Seal the joint between a square connector flange and the flat plastic block behind it, on a robot tool plate in a body shop. There is dust, some oil and an occasional splash, at 0 to 60 °C.

From the connector's axis: the flange is 44.5 mm square, and a round body of 34.9 mm passes back through the joint. The block is 50 mm wide and 45 mm high, with a 35.5 mm bore whose edge is chamfered to 36.3 mm. Four M3 screws on a 34.9 mm square clamp the joint. Nothing may reach 23 mm below the axis, where the tool begins. During assembly a 22 mm plug is threaded through the opening. We need 400 a year.

Oil in the air suggests nitrile rubber. Sheet 1.5 mm thick, squeezed by about 0.25 mm or 17%, takes up unevenness in both faces without needing much force from four M3 screws.

The outline is 47 × 43 mm with R6 corners. It shows 1.25 mm beyond the flange at the sides, so the flange is covered even if the gasket shifts a little. Above and below, it stops 0.75 mm short of the flange's edge, to keep the squeezed rubber off the tool. Rubber keeps its volume: about 820 mm² thinned by 0.25 mm displaces some 205 mm³. The gap round the connector's body, the block's chamfer and the screw holes take only about 60 mm³ of it. The other 145 mm³ comes out along 170 mm of outer edge, 1.25 mm high, which is a bulge of about 0.7 mm. A gasket as high as the block, 45 mm, would start only 0.5 mm from the tool and bulge about 0.75 mm, so it could touch. At 43 mm the lower edge lies at 21.5 mm, about 0.8 mm clear when squeezed, and 3.35 mm of rubber is still clamped at the narrowest.

The 35.5 mm hole matches the block's bore and clears the connector's body by 0.3 mm. At the narrowest point of the left and right sides, about 4.1 mm of rubber is clamped between the block's chamfer and the flange's edge. Four 3.4 mm holes let the screws through and keep the gasket in place.

Everything is a plain outline in one thickness, so a steel-rule die cuts it in a single stroke.

The model, in build123d:

```python
"""Gasket."""

from build123d import *

SHELL_HOLES = 34.9
SPACER_BORE, SCREW_HOLE_D = 35.5, 3.4
GASKET_W, GASKET_H = 47, 43  # lower than the block, so that the squeezed rubber's bulge clears the tool
GASKET_T = 1.5
GASKET_R = 6
OUTLET_SCREWS = [(x * SHELL_HOLES / 2, y * SHELL_HOLES / 2) for x, y in ((1, 1), (-1, 1), (-1, -1), (1, -1))]

with BuildPart() as gasket:
    with BuildSketch():
        RectangleRounded(GASKET_W, GASKET_H, GASKET_R)
        Circle(SPACER_BORE / 2, mode=Mode.SUBTRACT)
        with Locations(*OUTLET_SCREWS):
            Circle(SCREW_HOLE_D / 2, mode=Mode.SUBTRACT)
    extrude(amount=GASKET_T)

result = gasket.part
```
